Twenty times a year we need a holder that hangs a small gearmotor under the arm of a climbing robot. Measured from the wheel axle and the middle of the arm's seat (X toward the wheel, Z toward the arm), the motor is 6 mm across and 19 mm long with its front face at X 10.15, its steel can lies between X -7.65 and 1.15, and its two leads leave the back at Y ±1.2; the seat, a loose shim 19.5 x 10 mm, is at Z 5.8, and above it a 9.4 x 4.4 mm mortise runs from Z 7.3 to 14.8, with an M2 set screw entering from the side at Z 11.8. A moving disk of 0.25 mm film comes up to Z -3.1, the wheel starts at X 11.25 and brings 2 N and a stall torque of 30 mN m, and the holder must come out with its motor when the shim is changed. These heights are for a shim of 1.5 mm; with others, of 1 to 3 mm, mortise, screw and disk shift by the difference.

The motor has no flange, so it is glued in by its steel can. The bore is 6.3 mm, which leaves 0.15 mm all round for epoxy. Stall puts 30 N mm / 3 mm = 10 N on about 50 mm² of bond in the back band alone, or 0.2 MPa.

The body is a saddle with two bands, each 5.7 mm long, and a window between them. The bands end 3 mm under the axle, 0.1 mm short of the disk's highest place, and are open below. With a 3 mm shim the disk can come 1.5 mm higher, so off the wall its film bends against the bands by up to 1.4 mm; on the wall it runs 3.5 mm clear of them. A 0.9 mm lip at the back sets the motor's position and stops above the leads.

A tenon of 9 x 4 x 8.4 mm goes through the shim into the mortise, to Z 14.2, where the set screw clamps it. With a 1 mm shim it stops 0.1 mm short of the mortise's end, and with 3 mm the screw's axis still meets it 0.9 mm under its top. With that one screw loose and the disk's film bent aside, holder and motor come out together.

It is printed solid in PETG, standing on its four feet with the tenon up. The shim's seat is then a top face, free of support marks.

The part in build123d (millimetres):

```python
"""Motor holder. About the axle, and the middle of its length; +X toward the wheel."""

from build123d import *

ON_BASE = (Align.CENTER, Align.CENTER, Align.MIN)
HANGING = (Align.CENTER, Align.CENTER, Align.MAX)
TIP_W = 10
HOLDER_L = 19.5
HOLDER_RISE = 5.8  # from the axle to the shim
HOLDER_BORE = 6.3  # the motor slides in, with 0.15 all round for its epoxy
HOLDER_MOUTH = 5  # open toward the disk
HOLDER_STOP = 0.9  # lip that the motor is pushed against
HOLDER_STOP_Z = 1.9  # its lower edge, over the axle
BAND_L = 5.7
BAND_DROP = 3  # the bands end this far under the axle
WINDOW_Z = 2.7  # top of the window, over the axle
TENON = (9, 4, 8.4)
LEAD_IN = 0.3

with BuildPart() as holder:
    with BuildSketch(Plane.YZ):
        Circle(TIP_W / 2)
        Rectangle(TIP_W, HOLDER_RISE, align=(Align.CENTER, Align.MIN))
        with Locations((0, -BAND_DROP)):
            Rectangle(TIP_W, TIP_W, align=(Align.CENTER, Align.MAX), mode=Mode.SUBTRACT)
        Circle(HOLDER_BORE / 2, mode=Mode.SUBTRACT)
        Rectangle(HOLDER_MOUTH, TIP_W, align=(Align.CENTER, Align.MAX), mode=Mode.SUBTRACT)
    extrude(amount=HOLDER_L / 2, both=True)
    with Locations((0, 0, WINDOW_Z)):
        Box(HOLDER_L - 2 * BAND_L, 2 * TIP_W, TIP_W, align=HANGING, mode=Mode.SUBTRACT)
    with Locations(((HOLDER_STOP - HOLDER_L) / 2, 0, HOLDER_RISE)):
        Box(HOLDER_STOP, HOLDER_BORE, HOLDER_RISE - HOLDER_STOP_Z, align=HANGING)
    with Locations(Location((HOLDER_L / 2, 0, 0), (0, 90, 0))):
        Cone(HOLDER_BORE / 2 - LEAD_IN, HOLDER_BORE / 2 + LEAD_IN, 2 * LEAD_IN, align=HANGING, mode=Mode.SUBTRACT)
    with Locations((0, 0, HOLDER_RISE)):
        Box(*TENON, align=ON_BASE)
    chamfer(holder.faces().sort_by(Axis.Z)[-1].edges(), LEAD_IN)

result = holder.part
```
